This part covers the exhaust port of a vacuum pump's first stage and gives a rubber flap its sealing face. Datum is the middle of the port, with x along the pump and y up the sloping face.

- Port: a slot 316 x 22 mm in a flat gasket, which lies on milled iron.
- Threads in the iron: M6 at x = 0, ±76 and ±152, in rows at y = -28 and 26, and one more at x = -120, y = -28.
- Flap: 3 mm rubber over x = ±169, y = -13 to 35, clamped above y = 14. It holds 1 bar when shut and passes up to 70 L/s.
- Oil: at x = -136, y = -28 it arrives outside at 1.5 bar, from a feed block that is held by the lower screws at x = -152 and -120 and sealed on the seat by a 12 x 2 mm O-ring. From 0.15 to 0.2 L/min must reach a 4 mm duct behind.
- Room: x = ±173, y = -40 to 39.

Oil reaches 80 °C. We need 400 a year.

A 3 mm flap has to bridge the port under 1 bar, so the seat replaces the slot with fourteen 18 mm holes at 22 mm pitch. Over a hole the rubber is bent to about 0.75 x 0.1 x 9²/3² = 0.7 MPa. Over the bare slot it would see 0.1 x 22²/(2 x 3²) = 2.7 MPa. The holes total 14 x 254 = 3,560 mm², so 70 L/s passes at a mean 20 m/s. The flap's free edge laps them by 4 mm.

The seat is cut from steel C45 plate, drilled, and ground on both sides, since one face meets the gasket and the other the flap. It is 338 x 73 mm and 9.6 mm thick.

The oil is metered in the seat itself. A 2.5 mm bore from behind leaves only about 1.4 mm of 0.6 mm jet. Drilled right through, that jet would be sixteen diameters deep. Its flow is still to be tested.

The model, in FreeCAD:

```python
"""First valve seat."""

import FreeCAD as App
import Part
from FreeCAD import Vector

FIRST_VALVE = dict(length=338, holes=14, screws=5, pitch=76)
VALVE_HOLE = 18
VALVE_HOLE_PITCH = 22
VALVE_CORNER = 3
SEAT_T, SEAT_LOW, SEAT_HIGH, SEAT_ROW, FLAP_ROW = 9.6, -38, 35, -28, 26
FEED_SCREW_PITCH = 32
WELL_JET_L = 2
JET_D = 0.6
JET_BORE = 2.5
CLEAR = {4: 4.5, 5: 5.5, 6: 6.6, 8: 9, 10: 11, 12: 13.5, 16: 17.5}


def valve_row(valve, up):
    return [((k - (valve["screws"] - 1) / 2) * valve["pitch"], up) for k in range(valve["screws"])]


def valve_holes(valve):
    return [((k - (valve["holes"] - 1) / 2) * VALVE_HOLE_PITCH, 0) for k in range(valve["holes"])]


FEED_AT = (valve_row(FIRST_VALVE, SEAT_ROW)[0][0] + FEED_SCREW_PITCH / 2, SEAT_ROW)  # the feed block shares the lower row's screw at x = -152
FEED_SCREW_AT = (FEED_AT[0] + FEED_SCREW_PITCH / 2, SEAT_ROW)


def drill(shape, points, d):
    """Cuts a round hole through the plate at each point."""
    return shape.cut([Part.makeCylinder(d / 2, SEAT_T + 2, Vector(x, y, -1)) for x, y in points])


def valve_plate(valve, low, thickness, rows, hole=CLEAR[6]):
    plate = Part.makeBox(valve["length"], SEAT_HIGH - low, thickness, Vector(-valve["length"] / 2, low, 0))
    corners = [e for e in plate.Edges if e.BoundBox.ZLength > thickness / 2]
    plate = plate.makeFillet(VALVE_CORNER, corners)
    return drill(plate, [point for row in rows for point in valve_row(valve, row)], hole)


def valve_seat(valve):
    seat = valve_plate(valve, SEAT_LOW, SEAT_T, (SEAT_ROW, FLAP_ROW))
    return drill(seat, valve_holes(valve), VALVE_HOLE)


seat = valve_seat(FIRST_VALVE)
seat = drill(seat, [FEED_SCREW_AT], CLEAR[6])

# the jet's bore comes from the underside and ends in a drill point
bore_depth = SEAT_T - WELL_JET_L
bore = Part.makeCylinder(JET_BORE / 2, bore_depth, Vector(*FEED_AT, 0))
point = Part.makeCone(JET_BORE / 2, 0, 0.3 * JET_BORE, Vector(*FEED_AT, bore_depth))
seat = seat.cut(bore.fuse(point))
seat = drill(seat, [FEED_AT], JET_D)

result = seat
Part.show(result)
```
